Design the hold-down for a battery pack in a small tracked robot, five a year. The pack is 68 mm wide, 94 long and 36 high, weighs 0.48 kg and has edges rounded to at least 3 mm. It lies on a 3 mm foam pad that should be squeezed to 2 mm, which puts its top 38 mm above the metal floor. The floor has two 3.4 mm holes, 46 mm either side of the pack's centre line and at the middle of its length; a screwdriver reaches them only from beneath. A wall stands 54 mm from the centre line on one side, and a pump's foot 56 mm on the other. Higher up, the pump's barrel reaches in to 50 mm, 13 mm above the floor, and a fuse holder on the wall's side to 44 mm, from 19 mm above the floor. Two lips of the floor, 45 mm wide and 16 high, stand 1 mm before and behind the pack. The pack must stay put if the robot is tipped over, in damp air.

Tipped over, the pack pulls with only 0.48 x 9.81 = 4.7 N, so shape matters more than strength. A hat section of 2 mm 5052-H32, 20 mm wide, is cut and bent with no tooling of its own.

The inside height is 38 mm, exactly the pack on its squeezed pad. Drawing the feet down to the floor therefore sets the squeeze, and the foam takes up the pack's tolerance. Inside width is 69 mm, half a millimetre of play each side. Lengthwise the strap would let the pack slide; there the floor's lips hold it. The 2 mm inner bends stay clear of the pack's rounded edges.

Each foot is 15 mm long and ends 51.5 mm from the centre line, short of the wall and the pump's foot. One lies 1.5 mm under the pump's barrel, with 3 mm of air between them, and the other 7.5 mm under the fuse holder. The unscrewed strap therefore can't lift straight off: it first slides back along the pack, outside the rear lip, until its feet are clear of both. The screws come from below, so the feet carry the threads: each has a 4.2 mm hole for an M3 clinch nut, 92 mm apart. The feet are bent first, while the blank is still open.

The part in CadQuery (millimetres):

```python
"""Battery strap. Screwed from under the floor; with it off, the pack lifts over the floor's rear lip and comes out there."""

import cadquery as cq

SHEET, BEND_R = 2, 2
CLINCH_M3 = 4.2
BATTERY_SIZE = (68, 94, 36)
PAD_SQUEEZED = 2
STRAP_W, STRAP_FOOT, STRAP_PITCH = 20, 15, 92

STRAP_H = BATTERY_SIZE[2] + PAD_SQUEEZED

half = BATTERY_SIZE[0] / 2 + 0.5
foot = half + SHEET + STRAP_FOOT
outer_r = BEND_R + SHEET

strap = (
    cq.Workplane("XZ")
    .moveTo(0, STRAP_H)
    .lineTo(half - BEND_R, STRAP_H)
    .tangentArcPoint((BEND_R, -BEND_R))
    .lineTo(half, outer_r)
    .tangentArcPoint((outer_r, -outer_r))
    .lineTo(foot, 0)
    .lineTo(foot, SHEET)
    .lineTo(half + outer_r, SHEET)
    .tangentArcPoint((-BEND_R, BEND_R))
    .lineTo(half + SHEET, STRAP_H - BEND_R)
    .tangentArcPoint((-outer_r, outer_r))
    .lineTo(0, STRAP_H + SHEET)
    .mirrorY()
    .extrude(STRAP_W / 2, both=True)
)

holes = cq.Workplane("XY").rarray(STRAP_PITCH, 1, 2, 1).circle(CLINCH_M3 / 2).extrude(SHEET)

result = strap.cut(holes)
```
